Task: a vessel that holds epoxy round the high-voltage coil of a transformer, and stays on as its outer skin. The transformer works at 25 kHz in a benchtop plasma generator; the coil peaks at 10 kV.

The coil's former stands on one leg of a ferrite core. Measured up from the lower yoke, the former is 32.9 mm across for the first 2 mm and 36 mm above that. Its ribs reach 48 mm across. A live lead 6 mm thick rises beside them, its axis 27.5 mm from the former's. All leads leave at the top.

Resin is poured in under vacuum to a height of 69 mm, and none may leak. The upper yoke is 76 mm up, within 2%, and must not touch the vessel. Neighbouring parts leave a radius of 37 mm.

The cabinet's air reaches about 61 °C, and the machine rides in vans with shocks of 5 g. Plan for 400 a year.

The vessel surrounds a core leg, where a metal one would be a shorted turn. G10 insulates, and the epoxy bonds to it for good. Turning it from tube avoids a mould, which 400 a year would hardly repay.

Its bore is 64 mm. The live lead's outer side lies 27.5 + 3 = 30.5 mm from the axis, so 1.5 mm of resin still flows round it. A wall of 2 mm brings the outside to 68 mm, 3 mm inside the allowed radius.

The 2 mm floor has a 33 mm hole. The former's spigot fills it with 0.1 mm of play on diameter, and its 36 mm shoulder rests on the floor. Epoxy paste seals this joint before the pour. The side wall has no opening at all, because the leads leave by the mouth.

At 74 mm high, the cup stands 5 mm above the resin and still fits under a yoke that is 2% low, at 74.5 mm.

The model, in CadQuery:

```python
"""Potting cup."""

import cadquery as cq

BOBBIN_L = 74
CUP_D = 68
CUP_WALL = 2
CUP_SPIGOT = 33


result = (
    cq.Workplane("XY")
    .circle(CUP_D / 2)
    .extrude(BOBBIN_L)
    .faces(">Z")
    .workplane()
    .circle(CUP_D / 2 - CUP_WALL)
    .cutBlind(-(BOBBIN_L - CUP_WALL))
    .faces("<Z")
    .workplane()
    .hole(CUP_SPIGOT)
)
```
